- Leads a servo's three-core cable through the end of the case, keeps it from being pulled out, and spares it a sharp bend.
- Datum: x = 0 at the case's end face, positive inward; z = 0 on the cable.
- Cable: three cores of 1.3 mm side by side.
- Notch in the lower cover: 5.4 mm wide, from z −1.5 to 1.5, through a wall about 1.9 mm thick. A metal sleeve closes it from above, with its inner face at x = 1.0. Behind that, the cover's lip has a gap 6 mm wide.
- Inside: floor at z −2.7, circuit board at z 3.9. Outside: 10 mm free.
- Often flexed and tugged, dry room.
- 50,000 a year.

EPDM stays soft in use and can be squeezed into the notch, so no clip or glue is needed. It is moulded, with a slide that forms the cable's way.

- The neck is 5.7 x 3.3 mm, 0.3 mm larger than the notch both ways, and is squeezed when the case closes.
- A collar outside, 1.2 mm thick, and a flange inside, 8.4 mm wide and 1.4 mm thick, hold it against push and pull. The flange reaches from z −2.3 to 2.9, clear of floor and board.
- The slot is 3.6 x 1.0 mm for a cable of 3.9 x 1.3 mm, so it grips the cores.
- A tooth on top of the neck, 5.2 mm wide, stands in the gap in the lip and backs onto the sleeve's wall.
- The nose stands 5 mm out, 6.4 x 3 mm with rounded edges, and bends with the cable.

CAD program (OpenSCAD, mm):

```openscad
// Grommet.

$fn = 96;

CASE_L = 40;
SLIP = 0.1;  // play of a moulded lip in its seat, a side
REBATE_L = 38;
LIP_T = 0.8;
// for the grommet
NOTCH_W = 5.4;
NOTCH_H = 3;
GROMMET_OUT = 5;
GROMMET_W = 6.4;
GROMMET_H = 3;
GROMMET_R = 0.7;
// its neck is so much larger than the notch, and its slot so much tighter than the lead
NECK_SQUEEZE = 0.3;
LEAD_GRIP = 0.3;
// outside and inside the wall
COLLAR_T = 1.2;
COLLAR_OVER = 1;
FLANGE_T = 1.4;
FLANGE_W = 8.4;
FLANGE_UP = 2.9;
FLANGE_DOWN = 2.3;
SLEEVE_WALL_X = (CASE_L - REBATE_L) / 2;
NECK_L = SLEEVE_WALL_X + 2 * SLIP + LIP_T;
CORE_D = 1.3;
eps = 0.01;

// The slot through the grommet that grips the three cores.
module lead_way() {
    translate([-GROMMET_OUT - eps, 0, 0])
        rotate([90, 0, 90])
            linear_extrude(GROMMET_OUT + NECK_L + FLANGE_T + 2 * eps)
                hull()
                    for (side = [-1, 1])
                        translate([side * CORE_D, 0])
                            circle(d = CORE_D - LEAD_GRIP);
}

// A rod along x with a domed outer end, for one long edge of the body.
module rounded_edge() {
    rotate([0, 90, 0])
        rotate_extrude()
            intersection() {
                square([GROMMET_R, GROMMET_OUT]);
                hull() {
                    translate([0, GROMMET_R])
                        circle(GROMMET_R);
                    translate([0, GROMMET_OUT])
                        square(2 * GROMMET_R, center = true);
                }
            }
}

module body() {
    hull()
        for (y = [-1, 1], z = [-1, 1])
            translate([-GROMMET_OUT, y * (GROMMET_W / 2 - GROMMET_R), z * (GROMMET_H / 2 - GROMMET_R)])
                rounded_edge();
}

module grommet() {
    difference() {
        union() {
            body();
            // Collar outside the wall, neck, and flange inside
            translate([-COLLAR_T, 0, 0])
                rotate([90, 0, 90])
                    linear_extrude(COLLAR_T)
                        offset(r = GROMMET_R)
                            square([GROMMET_W + 2 * COLLAR_OVER - 2 * GROMMET_R,
                                    GROMMET_H + 2 * COLLAR_OVER - 2 * GROMMET_R], center = true);
            translate([-eps, -(NOTCH_W + NECK_SQUEEZE) / 2, -(NOTCH_H + NECK_SQUEEZE) / 2])
                cube([NECK_L + 2 * eps, NOTCH_W + NECK_SQUEEZE, NOTCH_H + NECK_SQUEEZE]);
            translate([NECK_L, -FLANGE_W / 2, -FLANGE_DOWN])
                cube([FLANGE_T, FLANGE_W, FLANGE_DOWN + FLANGE_UP]);
            // Tooth that fills the gap in the lip, and bears on the sleeve's wall
            translate([SLEEVE_WALL_X + SLIP, -(NOTCH_W - 2 * SLIP) / 2, 0])
                cube([NECK_L - SLEEVE_WALL_X - SLIP + eps, NOTCH_W - 2 * SLIP, FLANGE_UP]);
        }
        lead_way();
    }
}

grommet();
```
